The visible plate on the edge of a door, at the front of a tubular latch. It drops into a 25.4 x 57 mm recess and is held by two 4 mm countersunk wood screws, 41.3 mm apart, centred on the bolt.

The bolt's nose passes through it: 19 mm round, with a flat 6.3 mm from its centre on one side and 1 mm corners. Behind the nose is a 20.1 mm round head that must stop against the plate's back. Also behind lies a steel backing plate, 1.2 mm thick, with a 7 mm hole at each wood screw. The latch tube's flared end, 23 mm across, sits in that plate's countersink and has to be trapped there, so the two plates must stay together for good. A knock on the shut door presses the bolt against the round side of its hole with about 625 N. It gets wiped and scratched for years. 200,000 a year.

Since it is seen and handled, I choose 304 stainless, 1.2 mm thick, pierced and blanked in a progressive die and polished. There is no plating to wear through where the bolt rubs.

The outline fills the recess, with 0.6 mm corners. The bolt's hole follows its section with 0.15 mm of play all round, so the 20.1 mm head can't pass. On the round side about 3 mm of metal is left between hole and edge, and that strip takes the knock.

The screw holes also join the plates. Each is drawn into a collar, 7 mm outside and 5 mm inside, that passes through the backing plate and is spread to 7.8 mm behind it. This needs no rivets or welds, and the tube's flare is shut in between the plates. The mouths are countersunk to 7.8 mm so the wood screws' heads sink in.

The part in FreeCAD (millimetres):

```python
"""Faceplate."""

import math

import FreeCAD as App
import Part
from FreeCAD import Vector

FACE_W, FACE_H, FACE_T, FACE_R = 25.4, 57, 1.2, 0.6  # 1 x 2 1/4 inch recess
FACE_PITCH, FACE_HOLE_D, FACE_SINK_D = 41.3, 5, 7.8  # 4 mm countersunk wood screws
COLLAR_D, COLLAR_HEAD_D, COLLAR_HEAD_H = 7, 7.8, 0.5
BACK_T = 1.2
BOLT_D, BOLT_FLAT, BOLT_PLAY = 19, 6.3, 0.15


def fillet_upright(shape, radius):
    edges = [e for e in shape.Edges if abs(e.tangentAt(e.FirstParameter).z) > 0.99]
    return shape.makeFillet(radius, edges)


def bolt_section(play):
    radius, flat = BOLT_D / 2 + play, BOLT_FLAT + play
    half = math.sqrt(radius**2 - flat**2)
    top, bottom = Vector(flat, half, 0), Vector(flat, -half, 0)
    arc = Part.Arc(top, Vector(-radius, 0, 0), bottom).toShape()
    line = Part.LineSegment(bottom, top).toShape()
    section = Part.Face(Part.Wire([arc, line])).extrude(Vector(0, 0, FACE_T))
    return fillet_upright(section, 1 + play)


behind = FACE_T + BACK_T
plate = Part.makeBox(FACE_W, FACE_H, FACE_T, Vector(-FACE_W / 2, -FACE_H / 2, 0))
plate = fillet_upright(plate, FACE_R).cut(bolt_section(BOLT_PLAY))

# collars, staked over the backing plate
centres = [Vector(0, y, 0) for y in (-FACE_PITCH / 2, FACE_PITCH / 2)]
collars = [Part.makeCylinder(COLLAR_D / 2, behind, c) for c in centres]
heads = [
    Part.makeCylinder(COLLAR_HEAD_D / 2, COLLAR_HEAD_H, c + Vector(0, 0, behind))
    for c in centres
]

result = plate.multiFuse(collars + heads)
sink_depth = (FACE_SINK_D - FACE_HOLE_D) / 2
for c in centres:
    result = result.cut(Part.makeCylinder(FACE_HOLE_D / 2, behind + COLLAR_HEAD_H, c))
    result = result.cut(Part.makeCone(FACE_SINK_D / 2, FACE_HOLE_D / 2, sink_depth, c))
result = result.removeSplitter()

Part.show(result)
```
